Small infrared sensors watch the floor just ahead of and behind a robot's tyres, so that it stops at a stair. They stand inside its skirt, whose floor is already curving upward at that place. This part gives a sensor a level stand.

- Datum: the robot's upright axis and the ground.
- Skirt's inner face: level at 49 mm out to radius 209 mm, then rising in an R34 curve.
- Slot in the skirt, centred at radius 216 mm: 18 mm along the rim, 8 mm across.
- Sensor: 11 mm across, 24 mm along the rim, 3 g; two lenses, 4 mm wide and 8 mm apart, reach 2 mm below its base. It must look straight down, unobstructed.
- Vibration and splashes from mopping.
- Yearly need: 400, at four a robot.

A sensor laid straight on the curved floor would tilt outward and look past the edge it should find. The seat is therefore a wedge: flat on top, and shaped underneath to the skirt's own curve, less 0.05 mm for adhesive. Sintered PA12 takes that curve directly and needs no tool.

The top lies 55 mm above the ground. That leaves about 6 mm of height at the inner edge and 3 mm at the outer one, so the thin side is still solid.

In plan it measures 14 x 28 mm, a little more than the sensor. The 18 x 8 mm slot runs straight through in line with the skirt's, so the lenses hang free in it. The sensor rests on 1.5 mm along each side and 3 mm at each end. That is enough to bond 3 g, and screws would only take room from the view.

The part in FreeCAD (millimetres):

```python
"""Cliff sensor seat."""

import math

import FreeCAD as App
import Part
from FreeCAD import Vector

SKIRT_Z, SKIRT_TOP = 46, 114
SKIRT_R, SKIRT_ROUND, SKIRT_DRAFT, SKIRT_WALL = 248, 37, 3, 3
GLUE_LINE = 0.15
GUARD_R = 216
GUARD_Z = 55
GUARD_SLOT = (18, 8)


def cos(degrees):
    return math.cos(math.radians(degrees))


def tan(degrees):
    return math.tan(math.radians(degrees))


def skirt_form(inset):
    """The skirt's bowl as a full body, so far inside its outer face."""
    bend = SKIRT_ROUND - inset
    rim = SKIRT_R - inset / cos(SKIRT_DRAFT)
    foot = rim - (SKIRT_TOP - SKIRT_Z - inset) * tan(SKIRT_DRAFT)
    bottom = SKIRT_Z + inset
    top = SKIRT_TOP - GLUE_LINE

    # the bend is tangent to the floor and to the leaning wall
    lean = math.atan2(rim - foot, top - bottom)
    centre = Vector(foot - bend * math.tan(math.pi / 4 - lean / 2), 0, bottom + bend)
    middle = math.pi / 4 + lean / 2
    bend_start = Vector(centre.x, 0, bottom)
    bend_middle = centre + Vector(math.cos(middle), 0, -math.sin(middle)) * bend
    bend_end = centre + Vector(math.cos(lean), 0, -math.sin(lean)) * bend

    half = Part.Wire([
        Part.LineSegment(Vector(0, 0, bottom), bend_start).toShape(),
        Part.Arc(bend_start, bend_middle, bend_end).toShape(),
        Part.LineSegment(bend_end, Vector(rim, 0, top)).toShape(),
        Part.LineSegment(Vector(rim, 0, top), Vector(0, 0, top)).toShape(),
        Part.LineSegment(Vector(0, 0, top), Vector(0, 0, bottom)).toShape(),
    ])
    bowl = Part.Face(half).revolve(Vector(0, 0, 0), Vector(0, 0, 1), 360)
    # keeps the seam on the side away from the seat
    return bowl.rotated(Vector(0, 0, 0), Vector(0, 0, 1), 180)


def slot_face(x, z, length, width):
    """A slot along Y, centred on (x, 0, z)."""
    r = width / 2
    y = length / 2 - r
    return Part.Face(Part.Wire([
        Part.LineSegment(Vector(x + r, -y, z), Vector(x + r, y, z)).toShape(),
        Part.Arc(Vector(x + r, y, z), Vector(x, y + r, z), Vector(x - r, y, z)).toShape(),
        Part.LineSegment(Vector(x - r, y, z), Vector(x - r, -y, z)).toShape(),
        Part.Arc(Vector(x - r, -y, z), Vector(x, -y - r, z), Vector(x + r, -y, z)).toShape(),
    ]))


height = GUARD_Z - SKIRT_Z
seat = Part.makeBox(14, 28, height, Vector(GUARD_R - 7, -14, SKIRT_Z))
seat = seat.makeFillet(2, [e for e in seat.Edges if e.BoundBox.ZLength > height / 2])
slot = slot_face(GUARD_R, SKIRT_Z - 1, *GUARD_SLOT).extrude(Vector(0, 0, height + 2))
seat = seat.cut(slot)
seat = seat.common(skirt_form(SKIRT_WALL + 0.05))

result = seat
Part.show(result)
```
